Design the outer jaw of a three-part cable clamp. It presses a 40 mm harness against a middle bar, so that neither pull nor twist passes beyond the clamp.

The clamp is a round stack, 116 mm across and 30 mm high. Its axis is the datum, with z = 0 at the bottom. The harness runs parallel to the axis at x = 0, y = 15. The bar ends at y = 14.5, and this jaw has all the room beyond. Two M6 bolts cross the clamp along y at x = ±36, z = 15, pulling 1 kN each; their nuts, on 12 mm washers, bear on this jaw at y = 29.

A rubber disc below must be pressed all round its rim. A plate covers the top, and one M6 screw runs down through the jaw at x = 0, y = 50. Two per robot, 400 a year.

The shape has holes in two directions and a flared groove, and only 400 are needed a year, so I print it in PA12 powder without tooling.

The groove belongs to a bore of 37.6 mm, 6 % under the harness, so the jaw grips before it can meet the bar. It starts at y = 15.5, which leaves a 1 mm gap for that. With 2 kN from the bolts and a friction of 0.4 on both sides, the harness holds 2 × 2,000 × 0.4 = 1,600 N. Both ends of the groove flare by 1 mm over 3 mm, so no edge cuts the sheath as the cable twists.

The nuts sit on flats cut into the two shoulders. Under a washer 1 kN makes about 13 MPa, which PA12 bears. The flats stop 5 mm above the bottom, so a full rim remains there to press the rubber.

CAD program (FreeCAD, mm):

```python
"""Harness jaw."""

import FreeCAD as App
import Part
from FreeCAD import Vector

CLEAR = {3: 3.4, 4: 4.5, 5: 5.5, 6: 6.6, 8: 9, 10: 11, 12: 13.5, 16: 17.5, 20: 22}
HARNESS_D = 40
RISER_D = 116
CABLE_PLATE_PCD = 100
HARNESS_ROW = 15  # the line on which the cable clamp parts
CLAMP_L, CLAMP_GAP, CLAMP_SQUEEZE, CLAMP_BOLT_X, CLAMP_SEAT = 30, 1, 0.06, 36, 29  # the ways are that share under the cables' sizes

low = HARNESS_ROW
high = RISER_D

clamp = Part.makeCylinder(RISER_D / 2, CLAMP_L).common(
    Part.makeBox(RISER_D + 2, high - low - CLAMP_GAP, CLAMP_L + 2, Vector(-RISER_D / 2 - 1, low + CLAMP_GAP / 2, -1))
)

# the harness's way, wider at both ends
r = round(HARNESS_D * (1 - CLAMP_SQUEEZE), 1) / 2
way = Part.makeCone(r + 1, r, 3, Vector(0, HARNESS_ROW, 0)).multiFuse([
    Part.makeCylinder(r, CLAMP_L - 6, Vector(0, HARNESS_ROW, 3)),
    Part.makeCone(r, r + 1, 3, Vector(0, HARNESS_ROW, CLAMP_L - 3)),
])
clamp = clamp.cut(way)

# the cable plate's screw
clamp = clamp.cut(Part.makeCylinder(CLEAR[6] / 2, CLAMP_L + 2, Vector(0, CABLE_PLATE_PCD / 2, -1)))

for x in (-CLAMP_BOLT_X, CLAMP_BOLT_X):
    # seats for the bolts' heads and nuts; the rim below them presses the bung all round
    middle = x + 11 if x > 0 else x - 11
    clamp = clamp.cut(Part.makeBox(40, 40, CLAMP_L, Vector(middle - 20, CLAMP_SEAT, 5)))
    # bolts
    clamp = clamp.cut(Part.makeCylinder(CLEAR[6] / 2, CLAMP_SEAT + 1, Vector(x, 0, CLAMP_L / 2), Vector(0, 1, 0)))

result = clamp.removeSplitter()
Part.show(result)
```
